The motor of a tiny servo turns at up to 30,000 rpm with 1.6 mN m at most, and needs a pinion on its 1.0 mm shaft, which is knurled to 1.07 mm over its last 1.7 mm. Measured from the lower end of that knurl, the driven brass wheel lies from 0.4 to 1.1 mm; it stands 5.55 mm away, with 30 teeth of module 0.3 at 20° and a shift of -0.5. The pinion must pass through a 4.0 mm hole, and enters the mesh endwise when the motor is lowered into place; 100,000 are made a year.

Force is small here, 1.6 / 1.05 = 1.5 N at the teeth, so brass serves and cuts quickly from bar. The knurl can also bite into it, which holds the pinion without a key or glue.

Seven teeth suit the 30-tooth wheel at 5.55 mm. Unshifted, so few teeth would be deeply undercut; with a shift of +0.5 they keep their feet, and about 0.33 mm of metal remains around the 1.0 mm bore. The tips are 2.93 mm across and pass the 4.0 mm hole easily.

The pinion is 1.6 mm long, more than twice the wheel's face, which gives the knurl its grip and lets the wheel float endwise. The upper tooth ends have a 0.2 mm chamfer, because that end meets the wheel first when the motor goes in.

The part in CadQuery (millimetres):

```python
"""Motor pinion."""

import math
import cadquery as cq

MODULE = 0.3
PINION_TEETH = {0: 7, 1: 7, 2: 8, 3: 8}  # 0 is the motor's
PRESSURE_ANGLE = 20
SHIFT = {1: 0.5, 2: 0.5, 3: 0.6, 4: 0.5}  # of each stage: its pinion plus, its wheel minus
PINION_TIP_D = {0: 2.93, 1: 2.93, 2: 3.28, 3: 3.25}  # leaves a land of a quarter module
DEDENDUM = 1.25
TOOTH_CHAMFER = 0.2
SMALL_CHAMFER = 0.1
BORE_D = {0: 1.0, 1: 1.0, 2: 1.4, 3: 1.0}  # of each pinion
PINION_L = {0: 1.6}


def gear_outline(teeth, shift, tip_d, z=0):
    """Hobbed spur teeth, the first on +X: the root curve that the hob's corner leaves, then the involute."""
    alpha, step = math.radians(PRESSURE_ANGLE), 2 * math.pi / teeth
    pitch_r, tip_r = MODULE * teeth / 2, tip_d / 2
    base_r, root_r = pitch_r * math.cos(alpha), pitch_r - MODULE * (DEDENDUM - shift)

    def half_thickness(depth):
        return MODULE * (math.pi / 4 + depth * math.tan(alpha)) / pitch_r

    def involute(r):
        roll = math.acos(base_r / r)
        return half_thickness(shift) + math.tan(alpha) - alpha - math.tan(roll) + roll

    def root(r):
        roll = math.acos(root_r / r)
        return half_thickness(DEDENDUM) + root_r * math.tan(roll) / pitch_r - roll

    def spaced(low, high):
        return [low + (high - low) * (k / 4) ** 2 for k in range(5)]

    def at(r, angle):
        return r * math.cos(angle), r * math.sin(angle)

    form_r = next(r for r in (base_r + k / 1000 for k in range(1000)) if involute(r) <= root(r))
    flank = [(r, involute(r)) for r in spaced(form_r, tip_r)]
    foot = [(r, root(r)) for r in spaced(root_r, form_r)[:-1]] + flank[:1]

    outline = cq.Workplane("XY", origin=(0, 0, z)).moveTo(*at(root_r, -root(root_r)))
    for mid in (k * step for k in range(teeth)):
        outline = (
            outline
            .spline([at(r, mid - half) for r, half in foot[1:]], includeCurrent=True)
            .spline([at(r, mid - half) for r, half in flank[1:]], includeCurrent=True)
            .threePointArc(at(tip_r, mid), at(tip_r, mid + involute(tip_r)))
            .spline([at(r, mid + half) for r, half in flank[-2::-1]], includeCurrent=True)
            .spline([at(r, mid + half) for r, half in foot[-2::-1]], includeCurrent=True)
            .threePointArc(at(root_r, mid + step / 2), at(root_r, mid + step - root(root_r)))
        )
    return outline.close()


gear = 0
bottom = 0

tip_r, bore_r, top = PINION_TIP_D[gear] / 2, BORE_D[gear] / 2, PINION_L[gear]

teeth = gear_outline(PINION_TEETH[gear], SHIFT[gear + 1], PINION_TIP_D[gear], bottom).extrude(top - bottom)

tooth_chamfer = (
    cq.Workplane("XZ")
    .polyline([
        (tip_r - TOOTH_CHAMFER, top),
        (tip_r + TOOTH_CHAMFER, top - 2 * TOOTH_CHAMFER),
        (tip_r + TOOTH_CHAMFER, top),
    ])
    .close()
    .revolve(360, (0, 0, 0), (0, 1, 0))
)

bore = (
    cq.Workplane("XZ")
    .polyline([
        (0, bottom),
        (bore_r, bottom),
        (bore_r, top - SMALL_CHAMFER),
        (bore_r + SMALL_CHAMFER, top),
        (0, top),
    ])
    .close()
    .revolve(360, (0, 0, 0), (0, 1, 0))
)

result = teeth.cut(tooth_chamfer).cut(bore)
```
